- Encloses the front half of a liquid handler's tower, 532 mm wide and 232 mm deep. A deck slides out through it toward the user.
- Datum: the tower's middle in x, its front face in y, the bench in z.
- Side beams and deck pass through the front within x ±203, from the bench up to z 109.
- A pane covers x ±217, z 133 to 199, with upper corners of 50 mm radius. Its M3 screws are at (±209, 141) and (0, 191). Users watch the tips through it, at z 119 to 150.
- A 16 mm push-button sits at x 221, z 354.
- Grey uprights show at the sides from y 96 back.
- A base plate, z 5 to 10, lies inside the lower edge; a light frame rests on top at z 398.
- Cleats tie the cover to both. Those at the sides meet its inner faces at y 60 over 24 x 12 mm.
- People lift the 174 N machine by its covers, over four lower cleats.
- Wiped with 70% ethanol; 150 needed yearly.

A large, smooth shell is wanted 150 times a year. It is formed from 3 mm ABS sheet, trimmed and painted white. One wall thickness runs all round, and ABS cleats can be solvent-bonded inside, so no screw shows at the sides.

- **Lifting:** each lower cleat takes 174/4 = 43 N. Over its 24 x 12 mm face that is 0.15 MPa on the bond.
- **Shape:** the front turns into both sides with a 30 mm outer radius. The sides end at y 95.6, which leaves a 0.4 mm seam to the uprights. The wall runs from z 5 to 398 and so hides the base's edge.
- **Arch:** 407 mm wide, it passes the beams with 0.5 mm on each side. It rises to z 184, so that 51 mm of the pane is clear to look through, and the wall still backs the pane's edge by 13.5 mm at the sides and 15 mm at the top.
- **Holes:** 3.4 mm for the pane's screws and 16.3 mm for the button.

The model, in OpenSCAD:

```openscad
// Front cover.

$fn = 96;

CLEAR_3 = 3.4;
WIDTH = 532;
DEPTH = 232;
HEIGHT = 403;
CORNER_R = 30;
FOOT_H = 5;
COVER_T = 3;
SEAM = 0.4;
BAND_Y = 119;
BAND_W = 46;
ARCH_X = 203.5;
ARCH_Z = 184;
ARCH_R = 36;
WINDOW_SCREWS = [[-209, 141], [0, 191], [209, 141]];
BUTTON_AT = [221, 354];
BUTTON_D = 16;
GUIDE_T = 5;
MID_Y = DEPTH / 2;
COVER_Z = HEIGHT - GUIDE_T;
COVER_LEG = BAND_Y - BAND_W / 2 - SEAM;  // how far the cover reaches round the side
eps = 0.01;

module rounded_rectangle(x, y, r) {
    offset(r = r)
        square([x - 2 * r, y - 2 * r], center = true);
}

// The tower's plan, about its middle.
module footprint(inset) {
    rounded_rectangle(WIDTH - 2 * inset, DEPTH - 2 * inset, max(CORNER_R - inset, 12));
}

// The arch and the holes, as seen from outside.
module cover_cutouts() {
    rounded_rectangle(2 * ARCH_X, 2 * ARCH_Z, ARCH_R);
    for (at = WINDOW_SCREWS)
        translate(at)
            circle(d = CLEAR_3);
    translate(BUTTON_AT)
        circle(d = BUTTON_D + 0.3);
}

module cover() {
    difference() {
        translate([0, 0, FOOT_H])
            linear_extrude(COVER_Z - FOOT_H)
                intersection() {
                    translate([0, MID_Y])
                        difference() {
                            footprint(0);
                            footprint(COVER_T);
                        }
                    square([2 * WIDTH, 2 * COVER_LEG], center = true);
                }
        translate([0, COVER_T + eps, 0])
            rotate([90, 0, 0])
                linear_extrude(COVER_T + 2 * eps)
                    cover_cutouts();
    }
}

cover();
```
